At the end of a clamp screw that fixes a mixer to a tank's rim, this part presses on the wall, which may be flat or curved, with up to 6.6 kN. The screw's end has a shoulder 16.6 mm across, then a tip 9.8 mm in diameter and 14.5 mm long with a groove 7.6 mm in diameter and 4.15 mm wide, centred 8.5 mm from the shoulder; the part must stay on the tip when the screw is drawn back, yet let it turn, and the tip mustn't touch the wall. The clamp's throat leaves 44 mm from the screw's axis upward, the jaw opposite is 72 mm wide and ends 29 mm below that axis, and splashes are usual; 1,500 a year.

Three points always sit firmly, even on a curved wall, so the foot is a triangle with a pad at each corner. The rounded corners reach 42 mm from the axis and clear the throat as the foot turns. A recess 3 mm deep and 28 mm in radius parts the pads.

The back rises to a boss 18.5 mm high, on which the screw's shoulder pushes. The tip turns in a 10 mm hole and ends 4 mm short of the wall. A spine runs to one corner.

A 3 mm spring pin, 5.5 mm off the axis, passes through the tip's groove. It overlaps the tip by 0.9 mm and clears the groove's floor by 0.2 mm, so it only pulls the foot back. Its hole runs right through, so the pin can be driven out.

The foot is investment cast in steel, which forms back and recess without milling, then drilled, phosphated and oiled. A corner that points down stands 13 mm beyond the jaw; I accept that for the wide stance.

The part in CadQuery (millimetres):

```python
"""Clamp foot. z is the distance from the wall; the screw's shoulder is at FOOT_H."""

import cadquery as cq

PIN_D = 3
PIN_AT = (5.5, 10)
FOOT_R, FOOT_CORNER, FOOT_H, FOOT_RELIEF, FOOT_HOLE = 45, 3, 18.5, (28, 3), 10
FOOT_BACK, FOOT_SPINE = [(FOOT_R, 12), (17, 14), (10, FOOT_H)], (38, 16.5)


def foot_casting():
    """Three pads sit firmly on a curved wall."""
    relief, depth = FOOT_RELIEF
    plan = (
        cq.Workplane("XY")
        .polygon(3, 2 * FOOT_R)
        .extrude(FOOT_H)
        .edges("|Z")
        .fillet(FOOT_CORNER)
    )
    # the back rises to the boss, and a spine runs to one corner
    back = (
        cq.Workplane("XZ")
        .polyline([(0, -depth), (FOOT_R, -depth), *FOOT_BACK, (0, FOOT_BACK[-1][1])])
        .close()
        .revolve(360, (0, 0, 0), (0, 1, 0))
    )
    width, height = FOOT_SPINE
    spine = (
        cq.Workplane("YZ")
        .polyline([
            (-width / 2, 0),
            (width / 2, 0),
            (width / 2 - height, height),
            (height - width / 2, height),
        ])
        .close()
        .extrude(FOOT_R)
    )
    hollow = cq.Solid.makeCone(
        relief + depth, relief - depth, 2 * depth, pnt=cq.Vector(0, 0, -depth)
    )
    return plan.intersect(back.union(spine)).cut(cq.Workplane(obj=hollow))


pin = (
    cq.Workplane("YZ")
    .center(*PIN_AT)
    .circle(PIN_D / 2)
    .extrude(FOOT_R, both=True)
    .rotate((0, 0, 0), (0, 0, 1), -120)
)

result = (
    foot_casting()
    .cut(cq.Workplane("XY").circle(FOOT_HOLE / 2).extrude(FOOT_H))
    .cut(pin)
)
```
